- Drives the gear that swings a robot's two climbing flippers; 120 a year.
- Mating gear: 39 teeth, module 1.5, 20 degrees, 18 mm wide, centres 42 mm apart.
- Datum: the motor's mounting face. The gear lies 12 to 30 mm from it.
- Motor shaft: 12 mm, ends at 28.5, with a key 4 wide that stands 1.6 mm proud from 9.5 to 27.5.
- Bearings: a 20 × 32 × 7 ball bearing from 3 to 10, and a 20 mm bush, 5 long, in a cheek from 30.5 to 36.
- The gearhead must take only torque, no side force.
- A clutch limits the torque here to 57 N m. Turns at about 12 rpm, both ways, and holds load at rest.
- Greased, inside a closed hull.

A 42 mm centre distance with 39 teeth leaves 17 teeth for the pinion. At 57 N m they push with 57 / 0.01275 = 4,470 N. By Lewis that is 4,470 / (18 × 1.5 × 0.30) = 550 MPa at the root, too much for soft C45, so the hobbed teeth are hardened by induction. That load comes only when the clutch slips.

Journals of 20 mm on both sides of the teeth carry the side force into the frame. A collar of 21.5 mm stops the ball bearing. The bore is 12.03 mm, so the motor's shaft slides in and passes torque through the key. Journals and bore are ground after hardening.

The root circle is 21.75 mm, which leaves 3 mm of steel over the keyway; under the journals it is 2.2 mm. The key is the weak spot: 57 / 0.006 = 9,500 N on 1.6 × 18 mm is 330 MPa, close to the yield of C45, and has to be tested.

The model, in CadQuery:

```python
"""Flipper pinion.

z = 0 is the teeth's end toward the motor, 12 mm from the motor's mounting face, and z runs away from the motor.
GEAR_X, FRAME_X and CHEEK_X count from the robot's middle, where that face is at 78.
"""

import math
import cadquery as cq

GEAR_M, GEAR_TEETH, GEAR_X, GEAR_W, FRAME_X, CHEEK_X = 1.5, (39, 17), 90, 18, (78, 88), (108.5, 114)  # flipper drive
JOURNAL_D = 20
FLIPPER_MOTOR_SHAFT = 12


def polar(r, angle):
    return r * math.cos(math.radians(angle)), r * math.sin(math.radians(angle))


def evenly(count, first=0):
    return [first + k * 360 / count for k in range(count)]


def involute_teeth(teeth, pitch_r, pressure, thick, root, tip):
    """The first tooth is on +X. Pressure angle (radians) and thickness are those on the pitch circle."""
    base, module = pitch_r * math.cos(pressure), 2 * pitch_r / teeth
    involute = lambda angle: math.tan(angle) - angle
    half = lambda r: math.degrees(thick / 2 / pitch_r + involute(pressure) - involute(math.acos(min(base / r, 1))))
    start = max(base, root + 0.3 * module)
    middle_r = (start + tip) / 2
    foot = half(start) + math.degrees(0.2 * module / root)
    outline = cq.Workplane("XY").moveTo(*polar(start, -half(start)))
    for middle in evenly(teeth):
        following = middle + 360 / teeth
        outline = (
            outline
            .threePointArc(polar(middle_r, middle - half(middle_r)), polar(tip, middle - half(tip)))
            .lineTo(*polar(tip, middle + half(tip)))
            .threePointArc(polar(middle_r, middle + half(middle_r)), polar(start, middle + half(start)))
            .lineTo(*polar(root, middle + foot))
            .lineTo(*polar(root, following - foot))
            .lineTo(*polar(start, following - half(start)))
        )
    return outline.close()


def gear_outline(module, teeth, backlash):
    r = module * teeth / 2
    return involute_teeth(teeth, r, math.radians(20), math.pi * module / 2 - backlash, r - 1.25 * module, r + module)


PINION_Z, PINION_BORE = (FRAME_X[1] - 7 - GEAR_X, FRAME_X[1] - GEAR_X, CHEEK_X[1] - GEAR_X), FLIPPER_MOTOR_SHAFT + 0.03  # its ends and its bearing's shoulder

first, shoulder, last = PINION_Z

# DIN 6885 keyway in a bore, toward +X
keyway = (
    cq.Workplane("XY", origin=(0, 0, first))
    .box(FLIPPER_MOTOR_SHAFT / 2 + 1.8, 4.08, last - first, centered=(False, True, False))
)

# runs in its own bearings, and takes only torque from the motor's shaft
gear = (
    cq.Workplane("XY", origin=(0, 0, first))
    .circle(JOURNAL_D / 2)
    .extrude(last - first)
    .union(cq.Workplane("XY", origin=(0, 0, shoulder)).circle((JOURNAL_D + 1.5) / 2).extrude(-shoulder))
    .union(gear_outline(GEAR_M, GEAR_TEETH[1], 0.12).extrude(GEAR_W))
    .faces(">Z")
    .workplane(origin=(0, 0, last))
    .hole(PINION_BORE)
    .faces("<Z or >Z")
    .edges()
    .chamfer(0.3)
    .cut(keyway)
)

result = gear
```
